Needed: 400 a year of the slide rail on which a water gate's leaf runs, two per gate, the same left and right. Heights count from its foot, which stands on the sill; widths from the line of its fixing screws.

- Behind it is a steel flange, from 9.5 mm inward to 22.5 mm outward, with M5 nuts at heights 24, 205, 440 and 675.
- The leaf slides on its front. A guide on the leaf wraps round the inner edge: its neck is 23.5 mm inward, its lip reaches back to 12.5 mm, and the gap between leaf and lip is 15.5 mm.
- Water presses the leaf with up to 150 N per rail, forward or back.
- The head's tray is 712 mm up. The leaf is lowered on from above.
- A sponge gasket, 5.6 wide and 4 thick, seals the back along the screw line up to height 236, with 13.6 mm eyes round the screws and a 21.6 mm crosspiece at the top.
- Silty water, no grease, 40-degree temperature swing.

Running wet, silty and ungreased points to HDPE. The rail is milled from 16 mm plate and faced to 15, because the 15.5 mm guide gap leaves only 0.5 mm of play and raw plate varies too much. It is 45 wide, so its inner edge stands 13 mm past the steel flange and gives the lip something to hook behind.

Growth decides the holes. At 0.13 mm per metre and degree, the 651 mm between the end screws change by 3.4 mm over 40 degrees. The lowest hole is round; the others are slots with 2, 4 and 7 mm of travel. At 708 long, the post keeps 4 mm below the tray.

Counterbores, 16 wide and 5 deep, take large washers and keep the heads below the sliding face. The top edges have 2 mm lead-ins for the leaf. The gasket lies in a groove 2.7 deep, squeezed by a third.

CAD program (build123d, mm):

```python
"""Post: the slide rail, lying on its back. x runs up from its foot, y across from the screw line, and the sliding face is z = 0.
The heights among the constants count from the sill's underside, 30 below the foot."""

import math
from build123d import *

SHEET = 2
CLEAR = {3: 3.2, 4: 4.5, 5: 5.5, 6: 6.6, 8: 9}  # clearance holes
SEAL_STANDOFF_L = 6
FRAME_W = 400
BOARD_T = 15  # the blue plastic plate
POST_W, POST_TOP = 45, 738
SILL_H = 30
POST_X = (FRAME_W - POST_W) / 2
POST_HOLES = (54, 235, 470, 705)
POST_SLOTS = (0, 2, 4, 7)  # a post grows 3.5 from its lowest screw in 40 degrees
SILL_HOLES = (-150, 0, 150)
POST_SINK_D = 16
POST_SINK = 5
POST_LEAD_IN = 2  # the leaf slides on over the posts' tops
GASKET_W = 6
GASKET_DEEP = 2.7
GASKET_EYE = 14
GASKET_HEAD = 16
ROOF_Z = 264  # top of the steel water chamber behind the rails
SEAL_BAR_Z = ROOF_Z - SHEET + SEAL_STANDOFF_L
GASKET_TOP = (ROOF_Z + SEAL_BAR_Z) / 2
GASKET_EYES = [*[(x, SILL_H / 2) for x in SILL_HOLES], *[(side * POST_X, z) for side in (-1, 1) for z in POST_HOLES if z < ROOF_Z]]


def gasket_line(play=0):
    """The whole gate's gasket or its groove, in the gate's own x (across) and z (up): along the screws of sill and both posts, with an eye round each, up to the crosspieces. A post is cut by its own stretch only."""
    low, top, wide = SILL_H / 2, GASKET_TOP, GASKET_W - play
    with BuildSketch() as line:
        with Locations((0, low)):
            SlotCenterToCenter(2 * POST_X, wide)
        with Locations((-POST_X, (low + top) / 2), (POST_X, (low + top) / 2)):
            SlotCenterToCenter(top - low, wide, rotation=90)
        with Locations((-POST_X, top), (POST_X, top)):
            SlotCenterToCenter(GASKET_HEAD, wide)
        with Locations(*GASKET_EYES):
            Circle((GASKET_EYE - play) / 2)
    return line.sketch


with BuildPart() as post:
    with BuildSketch() as outline:
        Rectangle(POST_TOP - SILL_H, POST_W, align=(Align.MIN, Align.CENTER))
        chamfer(outline.vertices().group_by(Axis.X)[-1], POST_LEAD_IN)
    extrude(amount=-BOARD_T)
    with Locations(*[Location((POST_TOP - SILL_H, 0, z), (0, 45, 0)) for z in (0, -BOARD_T)]):
        Box(math.sqrt(2) * POST_LEAD_IN, POST_W, math.sqrt(2) * POST_LEAD_IN, mode=Mode.SUBTRACT)
    for d, depth in ((POST_SINK_D, POST_SINK), (CLEAR[5], BOARD_T)):
        with BuildSketch():
            for z, slot in zip(POST_HOLES, POST_SLOTS):
                with Locations((z - SILL_H, 0)):
                    SlotCenterToCenter(slot, d) if slot else Circle(d / 2)
        extrude(amount=-depth, mode=Mode.SUBTRACT)
    extrude(Location((-SILL_H, POST_X, -BOARD_T), (0, 0, -90)) * gasket_line(), GASKET_DEEP, mode=Mode.SUBTRACT)

result = post.part
```
